Design the piece that carries a robot's stack light on its roof ridge and ties the two ridge rails together there.

The rails run across the vehicle, one on each side of the ridge. Take the ridge's middle as datum. The roof's underside is flat to 80 mm each way, then falls at 14°. Each rail's top face lies in that slope, 40 mm wide, with its centreline 22 mm down the slope. An 8 mm slot for M6 nuts runs along it.

The light has an M22 neck with a locating lug, for a panel hole to IEC 60947-5-1, and a foot 48 mm across. It weighs 0.22 kg and stands 175 mm high. A branch may push its top with 50 N. The next roof sheet begins 67 mm outboard of the light's axis.

The same tie is needed at the other end of the ridge, without a light: 20 a year in all, outdoors.

The piece has to follow a flat ridge and two 14° slopes, which is one strip of sheet with two bends. It is 2 mm 5052, laser cut, folded and tumbled.

The strip is 100 mm wide and stops 2 mm short of the next roof sheet. Each slope is 42 mm long, so it covers the full width of its rail. One 6.6 mm hole a side lies over the slot, 15 mm outboard of the light's axis.

The light's hole is 22.3 mm with a 3.2 mm notch, which keeps the light from turning. A 50 N push at 175 mm gives 8.8 N m, half of it to each side. Beside the hole 78 mm of sheet is left, so the stress is about 84 MPa, under half the yield strength.

Both ends of the ridge get the same plate. The one without a light keeps its hole open, which does no harm over an open frame.

CAD program (CadQuery, mm):

```python
"""Ridge plate. About the ridge's underside, at the lamp's hole; y outward."""

import math
import cadquery as cq

ENDS = (1, -1)
CLEAR = {3: 3.4, 4: 4.5, 5: 5.5, 6: 6.6, 8: 9}  # clearance holes by thread
SHEET = 2
BEND_R = 2
CELL = 40
RIDGE_X = 80
ROOF_SLOPE = 14
RIDGE_RAIL_AT = 22
GABLE_TONGUE = 622
RIDGE_PLATE_Y, LAMP_Y = (520, GABLE_TONGUE - 2), 555
PANEL_HOLE_D, PANEL_NOTCH = 22.3, (3.2, 24.1)  # IEC 60947-5-1 panel hole with its notch

SLOPE_RUN = math.cos(math.radians(ROOF_SLOPE))


def roof_plane(end):
    """The underside of one roof slope: x down the slope, z out of the roof."""
    s = math.sin(math.radians(ROOF_SLOPE))
    return cq.Plane((end * RIDGE_X, 0, 0), (end * SLOPE_RUN, 0, -s), (end * s, 0, SLOPE_RUN))


def roof_section(reach, t=SHEET):
    """A flat top with both slopes, each so long."""
    knee = RIDGE_X + t * math.tan(math.radians(ROOF_SLOPE / 2))
    low = roof_plane(1).toWorldCoords((reach, 0, 0))
    high = roof_plane(1).toWorldCoords((reach, 0, t))
    return [
        (-low.x, low.z), (-RIDGE_X, 0), (RIDGE_X, 0), (low.x, low.z),
        (high.x, high.z), (knee, t), (-knee, t), (-high.x, high.z),
    ]


RIDGE_REACH = RIDGE_RAIL_AT + CELL / 2
RIDGE_PLATE_SCREW = sum(RIDGE_PLATE_Y) / 2

plate = (
    cq.Workplane("XZ", origin=(0, RIDGE_PLATE_Y[0] - LAMP_Y, 0))
    .polyline(roof_section(RIDGE_REACH))
    .close()
    .extrude(-(RIDGE_PLATE_Y[1] - RIDGE_PLATE_Y[0]))
)

# bends: inside, then outside
plate = plate.edges("|Y").edges(">>Z[-2]").fillet(BEND_R)
plate = plate.edges("|Y").edges(">Z").fillet(BEND_R + SHEET)

# screw holes through both slopes
for end in ENDS:
    plate = plate.cut(
        cq.Workplane(roof_plane(end))
        .center(RIDGE_RAIL_AT, end * (RIDGE_PLATE_SCREW - LAMP_Y))
        .circle(CLEAR[6] / 2)
        .extrude(2 * SHEET, both=True)
    )

# panel hole, its notch towards -x
notch = PANEL_NOTCH[1] - PANEL_HOLE_D / 2
panel_hole = (
    cq.Workplane("XY")
    .circle(PANEL_HOLE_D / 2)
    .extrude(SHEET)
    .union(cq.Workplane("XY").center(-notch / 2, 0).rect(notch, PANEL_NOTCH[0]).extrude(SHEET))
)
plate = plate.cut(panel_hole)

result = plate
```
